This part joins a plug-in sensor to its slide; 10,000 a year. Datum: sensor axis at the mouth face, x rearward, z up.

- Plug: 6 round, 7.5 long, flat 2.7 above the axis; from these sizes at its shoulder it narrows by 0.5° a side toward its tip. Its three pins, on a 2.2 circle with one on top, enter bought contacts 1.1 x 9.
- Below, a leaf spring 0.15 x 7.2 carries the part at z = -1.15, with screw holes at x = 25.7 and 29.5. It flexes from x = 31.7 to 39.7, and must never be sheared by 0.3 or twisted by 5°.
- The slide's fin starts at x = 34.7, reaches y = 3.6 and fills z = 0.7 to 2.1. The slide's web is at y = -5. With the sensor out, the part sinks onto the slide's ledge: top z = -3.8, x = 10.7 to 15.7, y up to 1.
- The slide moves 21 rearward. A fixed plate (top z = -2.7, y from 4.9, front edge at x = 21.7 before the move) must then lift the mouth by 0.6 or more, but not within the first 16.
- Three fine wires, 1.1 as a bundle, leave upward.

Insulated contacts, a close socket and many small features call for one moulding. PBT with 30% glass is stiff and holds its size.

The socket has 0.02 of play round the plug and is 7.7 deep, so the sensor's shoulder seats on the mouth. A 0.8 funnel guides the plug in, and a 2 mm floor holds the contacts.

Under the +y side, a ramp 7 mm long drops 1.8 toward the mouth. The plate's edge meets it halfway, after 17.5 of the 21 mm, and has lifted it by 0.9 at the end.

Two prongs reach round the slide's fin with 0.2 above and below. They stop shear at 0.2, and twist at 0.2 / 3.6 = 3°, within what the leaf is allowed. A fence 0.5 deep lies along one edge of the leaf and aims the sensor while the two screws are tightened.

The wires run in a trough behind the contacts, and a small fork on top guides them. Its slot is 1.1 wide, the same as the bundle, so by itself it does not grip, and the solder joints would take the pull of every stroke; in a slightly narrower slot the three wires would only shift past each other. So a drop of soft, neutral-curing silicone adhesive holds them there, put in once they are soldered. The slot is 1.5 deep, which leaves 0.4 above the bundle for the drop.

The model, in CadQuery:

```python
"""Detector housing. The detector's socket. Its two prongs meet the slide's fin after 3 degrees of roll or 0.2 of shear, before the leaf spring takes a set.
The program's origin lies 34.3 in front of the mouth face and 7.3 below the sensor's axis."""

import math
import cadquery as cq

FAR = 200  # past every face
DRAFT = 1
BLEND_R, ROOT_R = 0.6, 0.4  # inside corners of walls, and of ribs and bosses
GAP = 0.1  # on each side of what a moulding locates
GLUE = 0.04
PILOT_D = 1.35
TRAVERSE = 21
SHAFT_D = 3
SHAFT_Z = 7.5
MOUNT_X = 74
MOUNT_HALF = 3.6
TAIL_SCREWS = [(60, 0), (63.8, 0)]
FIN_X, FIN_Z, FIN_GAP, PRONG_X, PRONG_T = 69, (8, 9.4), 0.2, 71, 1.2  # the slide's fin lies between the housing's two prongs, and guards the leaf spring
SKID_LEAF_L, FENCE_T, FENCE_H = 8, 1, 0.5  # the leaf's free length, and the rib on the housing that its edge lies against
SKID_LEAF_T = 0.15
SLIDE_PAD_T = 0.5
FORK_X, FORK_Y, FORK_Z, LOOP_D = (40.5, 43), -3, 11.9, 1.1
HOUSING_X, HOUSING_Z, HOUSING_HEAD_HALF, HOUSING_HEAD_Z, HOUSING_WALL = (34.3, MOUNT_X - SKID_LEAF_L), (3.8, 10), 4.6, (3.2, 11.4), 1.2
SOCKET_DEPTH = 7.7
SOCKET_FLOOR = 2
RAMP_Y = (3, 6.2)
RAMP_L = 3.5
RAMP_RISE = 0.9
SOCKET_FUNNEL = 0.8
LIFTER_X = (56, 67.5)
LIFTER_Z = 4.6
DETECTOR_Z = 7.3
SPIGOT_D = 6
SPIGOT_FLAT = 2.7
PIN_CIRCLE = 2.2
CONTACT_D = 1.1
MOUNT_Z = (SHAFT_Z - SHAFT_D / 2 + SKID_LEAF_T, SHAFT_Z + SHAFT_D / 2 + SLIDE_PAD_T)
PRONG_ROOT_X, PRONG_GAP_Z = FIN_X - 2 * FIN_GAP, (FIN_Z[0] - FIN_GAP, FIN_Z[1] + FIN_GAP)
PINS = [(PIN_CIRCLE / 2 * math.sin(k * math.tau / 3), DETECTOR_Z + PIN_CIRCLE / 2 * math.cos(k * math.tau / 3)) for k in range(3)]


def tan(degrees):
    return math.tan(math.radians(degrees))


def span(middle, size):
    return (middle - size / 2, middle + size / 2)


def both(half):
    return (-half, half)


def upright(points):
    """A closed outline from its half on +u."""
    return [*points, *[(-u, v) for u, v in points[::-1]]]


def block(x, y, z, draft=0):
    """A block from z[0] to z[1]; it narrows by the draft on its way."""
    return (
        cq.Workplane("XY", origin=(sum(x) / 2, sum(y) / 2, z[0]))
        .rect(x[1] - x[0], y[1] - y[0])
        .extrude(z[1] - z[0], taper=draft)
    )


def run_x(points, x):
    """An outline (y, z), extruded from x[0] to x[1]."""
    return cq.Workplane("YZ", origin=(x[0], 0, 0)).polyline(points).close().extrude(x[1] - x[0])


def run_y(points, y):
    """An outline (x, z), extruded from y[0] to y[1]."""
    return cq.Workplane("XZ", origin=(0, y[0], 0)).polyline(points).close().extrude(y[0] - y[1])


def spigot_side(half, play):
    """The socket's wall (x, distance from the axis), with its funnel; it narrows toward +x."""
    wall = half + play
    return [
        (mouth, wall + SOCKET_FUNNEL),
        (mouth + SOCKET_FUNNEL, wall - SOCKET_FUNNEL * tan(0.5)),
        (floor, wall - SOCKET_DEPTH * tan(0.5)),
    ]


(mouth, tail), floor, part_line = HOUSING_X, HOUSING_X[0] + SOCKET_DEPTH, DETECTOR_Z
(bottom, top), (chin, brow), (ramp_root, ramp_tip) = HOUSING_Z, HOUSING_HEAD_Z, RAMP_Y
waist, heel, ramp, crest = floor + SOCKET_FLOOR, TAIL_SCREWS[0][0] - 2.4, LIFTER_Z - RAMP_RISE, LIFTER_X[0] - TRAVERSE

housing = (
    block((floor, tail), both(MOUNT_HALF), (part_line, top), DRAFT)
    .union(block((floor, tail), both(MOUNT_HALF), (part_line, bottom), DRAFT))
    .cut(run_y([(heel - 4, bottom), (heel, MOUNT_Z[0]), (tail, MOUNT_Z[0]), (tail, bottom)], both(FAR)))
    .union(block((heel, tail), (-MOUNT_HALF - FENCE_T, -MOUNT_HALF), (MOUNT_Z[0] - FENCE_H, MOUNT_Z[0])))
    .union(block((heel, tail), (-MOUNT_HALF - FENCE_T, 0), (MOUNT_Z[0], part_line)))
)

# the prongs
prongs = (
    block((tail - 0.5, PRONG_X), both(MOUNT_HALF), (part_line, PRONG_GAP_Z[0] - PRONG_T), DRAFT)
    .union(block((tail - 0.5, PRONG_X), both(MOUNT_HALF), (part_line, PRONG_GAP_Z[1] + PRONG_T), DRAFT))
    .cut(block((PRONG_ROOT_X, PRONG_X), both(MOUNT_HALF), PRONG_GAP_Z))
)
housing = housing.union(prongs)

# the socket
cheek = HOUSING_HEAD_HALF - 0.05
socket = run_x(
    upright([(ramp_root, chin), (cheek, chin + 1.6), (HOUSING_HEAD_HALF, part_line), (cheek, brow - 1.6), (ramp_root, brow)]),
    (mouth, waist),
).intersect(
    run_y([(mouth, chin), (waist - 0.7, chin), (waist - 0.6, part_line), (waist - 0.7, brow), (mouth, brow)], both(FAR))
)
housing = housing.union(socket)

# the ramp that climbs the lifting plate, even once the housing has sunk onto the slide's ledge
climb = run_y(
    [(mouth, ramp), (crest, ramp), (crest + 2 * RAMP_L, ramp + 2 * RAMP_RISE), (crest + 2 * RAMP_L + 0.05, part_line), (mouth, part_line)],
    (ramp_root, FAR),
).intersect(
    run_x([(ramp_root, ramp), (ramp_tip - 0.1, ramp), (ramp_tip, part_line), (ramp_root, part_line)], (mouth, waist))
)
housing = housing.union(climb)

# a fork that guides the wires; a drop of silicone adhesive in its slot holds them
housing = housing.union(block(FORK_X, span(FORK_Y, LOOP_D + 1.8), (part_line + 2, FORK_Z + 1), DRAFT))
housing = housing.cut(
    block(FORK_X, span(FORK_Y, LOOP_D), (FORK_Z - LOOP_D / 2 + 0.05, FORK_Z + 2)).edges("|X and <Z").fillet(0.5)
)

# trough for the wires
bed = bottom + HOUSING_WALL + GAP
trough_end = heel - 0.2
trough = (
    cq.Workplane("XY", origin=((waist + trough_end) / 2, 0, top))
    .placeSketch(cq.Sketch().rect(trough_end - waist, 2 * (MOUNT_HALF - HOUSING_WALL)).vertices().fillet(BLEND_R))
    .extrude(bed - top, taper=DRAFT)
    .faces("<Z")
    .edges()
    .fillet(ROOT_R)
    .cut(run_y([(heel - 4.4, bed), (heel, MOUNT_Z[0] + 1.5), (heel, bed)], both(FAR)))
)
housing = housing.cut(trough)

# the detector's plug, with its flat
spigot = (
    cq.Workplane("XZ", origin=(0, 0, DETECTOR_Z))
    .polyline([(mouth, 0), *spigot_side(SPIGOT_D / 2, 0.02), (floor, 0)])
    .close()
    .revolve(360, (0, 0, 0), (1, 0, 0))
    .intersect(
        cq.Workplane("XZ", origin=(0, 0, DETECTOR_Z))
        .polyline([(mouth, -SPIGOT_D), *spigot_side(SPIGOT_FLAT, 0.02), (floor, -SPIGOT_D)])
        .close()
        .extrude(SPIGOT_D, both=True)
    )
)
housing = housing.cut(spigot)

contacts = (
    cq.Workplane("YZ", origin=(floor, 0, 0))
    .pushPoints(PINS)
    .circle((CONTACT_D + GLUE) / 2)
    .extrude(waist + 0.2 - floor)
)
pilots = (
    cq.Workplane("XY", origin=(0, 0, MOUNT_Z[0]))
    .pushPoints(TAIL_SCREWS)
    .circle((PILOT_D + 0.05) / 2)
    .extrude(top - MOUNT_Z[0])
)
housing = housing.cut(contacts).cut(pilots)

result = housing
```
